- Job: turn with the elbow joint of a small robot arm and carry the forearm's roll drive.
- Datum: elbow axis (y) at mid-width; the forearm lies toward −x, z up.
- Fork cheeks at y = ±25.8.
- Reducer cup, near side: 41 across, from y = −25 to −5.8. Its back has a pilot 9 across, 3 long, four M2.5 threads on radius 8.8 at 45° to x, and four 3 mm dowels on radius 12, 3.5 proud, along x and z.
- Far side: bearing 20 x 27 x 4, outer face at y = 25.
- Cap: meets at x = −38.5; section y ±24, z −6 to 45, corners cut 11 above, 5 below. M2.5 screws in hollow dowels (4 across) enter from both sides at x −42.5, z 2.8 and 29.5; the dowels end at y = ±20.5. The cap slides on along x. It is hollow there, its side walls' inner faces at y = ±21.5, its lower corners notched down to z = −0.55 for the tongues; the motor plate inside it reaches y = ±17.
- The roll motor, 16 across, lies at y 9.2, z 33.6, back to x = −3.
- The bus cable, 2.5 across, comes in through the far bearing and is clipped at x 8, y 9.5, z 0, where it runs along x.
- Peak torque 7.8 N m. 150 a year.

Everything here hangs on torque passing from the cup to the cap through a light shell. The housing is sintered in PA12 with 2.5 mm walls, and its fits are machined afterwards.

The cup slides into a 41.3 mm sleeve and is screwed to a 3.5 mm wall. The dowels drive that wall: 7.8 / 0.012 / 4 = 162 N each on 3 x 3.5 mm, or 15 MPa. The wall ends at y = −2.3, so the motor lies beside the sleeve. The far seat is bored to 26.91 mm for a press fit.

Four tongues, 6.4 wide and 3.9 thick, reach 8.2 mm into the cap. Each holds 0.9 mm of a hollow dowel, with a short insert under it. If all the peak torque bent this seam, a dowel would take 7.8 / 0.0267 / 2 = 146 N on 3.6 mm², or 41 MPa. PA12 bears about 48, so the seam does not rely on friction.

The tongues are sintered with stock on their outer faces and milled to y = ±21.4, or 42.8 mm over both. Level with the inside of the housing's walls they would measure 43 mm, as much as the cap inside, and sintering strays by some 0.2 mm on each part, so the cap might not slide on. Milling takes out the housing's share, and the 0.2 mm of play lets a cap that comes out 0.2 mm narrow still go on. Another 0.1 mm off each tongue would leave the dowels 0.8 mm, at 146 / 3.2 = 46 MPa, too close to 48.

The part in CadQuery (millimetres):

```python
"""Elbow housing."""

import math
import cadquery as cq

WALL = 2.5  # load-bearing walls
SLIP = 0.3  # play between printed faces
LEAD = 0.4  # lead-in chamfer
PRESS_PLASTIC = 0.09  # interference of a bearing in plastic
SLIP_PIN = 0.02  # play of a dowel in the part that comes off it, F7
DRIVE_PIN = (3, 8)  # dowels that carry a joint's torque into its link
CLEAR = {1.6: 1.8, 2: 2.4, 2.5: 2.9, 3: 3.4, 4: 4.5}  # clearance holes, ISO 273
LUG = 6.4  # lugs and tongues that take a side screw
KEY_LUG = 4.2
TONGUE_PLAY = 0.1  # between each tongue's milled face and the cap's wall
SEAM_DOWEL, SEAM_WALL, SHORT_INSERT = (2.7, 4, 2.5), 1.5, 3  # a hollow dowel round each screw of a cap takes the pull: bore, outside, length; its length in the wall

# The elbow's shell
TOP, BOTTOM, REAR, SIDE = 45, -6, 23, 24
CORNERS = (21, 12)
FACET, LOW_FACET = 11, 5
HUB, ELBOW_HUB = 23.1, 25  # radius of the hub, and how far its faces lie from the middle
SEAM = -38.5
SCREW_X, SCREW_Z = -42.5, (2.8, 29.5)

# The cartridge
CUP = 41
MAIN_WIDTH, CAM_WIDTH = 4, 4
PILOT = 9
SCREW, SCREW_R, DOWEL_R = 2.5, 8.8, 12
CUP_SCREWS = 4
CARRIER_NOSE = 1
DISC_GAP = 0.35
CAM_COLLAR = 0.5
CUP_FLOOR = 5
CUP_WALL = 3.5

FAR_BEARING = (20, 27, 4)
BUS = 2.5
CLIP_AT, CLIP_POST, CLIP_LIP = (8, 9.5, 0), 12, 2


def block(xs, ys, zs):
    """A box between the given limits."""
    middle = tuple(sum(span) / 2 for span in (xs, ys, zs))
    return cq.Workplane(origin=middle).box(*[abs(b - a) for a, b in (xs, ys, zs)])


def turned(profile):
    """Revolves a profile of (radius, y) about the joint's axis."""
    return cq.Workplane().polyline(profile).close().revolve(360, (0, 0), (0, 1))


def housing_body(wall=0):
    slant, keel = wall * math.tan(math.radians(22.5)), BOTTOM - FACET + LOW_FACET  # keel: where a lower facet as wide as the upper would end

    def view(less, y):
        top, bottom = (max(radius - less, 1) - 0.1 for radius in CORNERS)
        front, rear, low, high = SEAM - wall, REAR - less, keel + less, TOP - less
        return (
            cq.Workplane("XZ", origin=(0, y, 0))
            .moveTo(front, low)
            .lineTo(rear - bottom, low)
            .tangentArcPoint((rear, low + bottom), relative=False)
            .lineTo(rear, high - top)
            .tangentArcPoint((rear - top, high), relative=False)
            .lineTo(front, high)
            .close()
        )

    crest, flat = SIDE - FACET - slant, SIDE - wall
    sections = [view(FACET + slant, -flat), view(wall, -crest), view(wall, crest), view(FACET + slant, flat)]
    body = cq.Workplane(obj=cq.Solid.makeLoft([section.val() for section in sections], True))
    body = body.cut(block((-60, 60), (-60, 60), (keel - 1, BOTTOM + wall)))

    hub, face = HUB - wall, ELBOW_HUB - 2 * wall
    body = body.union(cq.Workplane("XZ").circle(hub).extrude(face, both=True))
    if not wall:  # the sides swell to the hub
        swell = (
            turned([(0, -face + 0.1), (hub, -face + 0.1), (hub + 3, -flat + 0.1), (hub + 4, -crest),
                    (hub + 4, crest), (hub + 3, flat - 0.1), (hub, face - 0.1), (0, face - 0.1)])
            .intersect(view(0.2, 0).extrude(face, both=True))
            .intersect(block((SEAM + 1, 60), (-face, face), (BOTTOM + 0.2, TOP)))
        )
        body = body.union(swell)
    return body


shell = housing_body().cut(housing_body(WALL))

# tongues that reach into the cap
TONGUE_THICK = SEAM_DOWEL[2] - SEAM_WALL + SHORT_INSERT  # a housing's tongue holds the dowel's end, and the insert under it
inner = SIDE - WALL
half = (-LUG / 2, LUG / 2)
screw = cq.Workplane("XZ", origin=(SCREW_X, inner, 0))
tongue = (
    block((SCREW_X - KEY_LUG, SEAM + 5), (inner - TONGUE_THICK, inner), half)
    .union(block((SEAM + 0.3, SEAM + 5), (inner, inner + 0.6), half))
    .cut(block((SCREW_X - KEY_LUG, SEAM), (inner - TONGUE_PLAY, inner), half))  # milled ahead of the seam, so that the cap slides on
    .cut(screw.circle(3.5 / 2).extrude(TONGUE_THICK))
    .cut(cq.Workplane("XZ", origin=(SCREW_X, inner, 0)).circle((SEAM_DOWEL[1] + SLIP_PIN) / 2).extrude(SEAM_DOWEL[2] - SEAM_WALL))
)
for z in SCREW_Z:
    placed = tongue.translate((0, 0, z))
    shell = shell.union(placed).union(placed.mirror("XZ"))

# A post with an open eye, into which the bus is pressed; in sight through the far bearing
x, y, z = CLIP_AT
clip = (
    block((x - 1.5, x + 1.5), (y - CLIP_POST, y + CLIP_LIP), (z - 2.6, z + 2.6))
    .cut(cq.Workplane("YZ", origin=CLIP_AT).circle((BUS - 0.1) / 2).extrude(1.5, both=True))
    .cut(block((x - 1.5, x + 1.5), (y, y + CLIP_LIP), (z - 0.38 * BUS, z + 0.38 * BUS)))
)
shell = shell.union(clip)

# The sleeve that takes a cartridge, and the wall that it is screwed to
depth = MAIN_WIDTH + CARRIER_NOSE + 2 * DISC_GAP + 2 * CAM_WIDTH + CAM_COLLAR + CUP_FLOOR
near, back, r = -ELBOW_HUB, -ELBOW_HUB + depth, (CUP + SLIP) / 2
sleeve = cq.Workplane("XZ", origin=(0, near, 0)).circle(r + 1.8).extrude(-(depth + CUP_WALL))
holes = (
    cq.Workplane("XZ", origin=(0, back, 0))
    .circle((PILOT + SLIP) / 2)
    .polarArray(SCREW_R, 45, 360, CUP_SCREWS)
    .circle(CLEAR[SCREW] / 2)
    .polarArray(DOWEL_R, 0, 360, CUP_SCREWS)
    .circle((DRIVE_PIN[0] + SLIP_PIN) / 2)
    .extrude(-CUP_WALL)
)
shell = (
    shell.union(sleeve)
    .cut(turned([(0, near), (r + LEAD, near), (r, near + LEAD), (r, back), (0, back)]))
    .cut(holes)
)

# A seat for the outer ring of the far bearing, with a lead-in and a shoulder
far, through = ELBOW_HUB, FAR_BEARING[2] + 1.5
r = (FAR_BEARING[1] - PRESS_PLASTIC) / 2
shoulder = round(FAR_BEARING[0] + (FAR_BEARING[1] - FAR_BEARING[0]) * 0.72, 1) / 2  # touches only the outer ring
shell = (
    shell.union(cq.Workplane("XZ", origin=(0, far, 0)).circle(FAR_BEARING[1] / 2 + WALL).extrude(through))
    .cut(turned([(0, far), (r + LEAD, far), (r, far - LEAD), (r, far - FAR_BEARING[2]),
                 (shoulder, far - FAR_BEARING[2]), (shoulder, far - through), (0, far - through)]))
)

result = shell
```
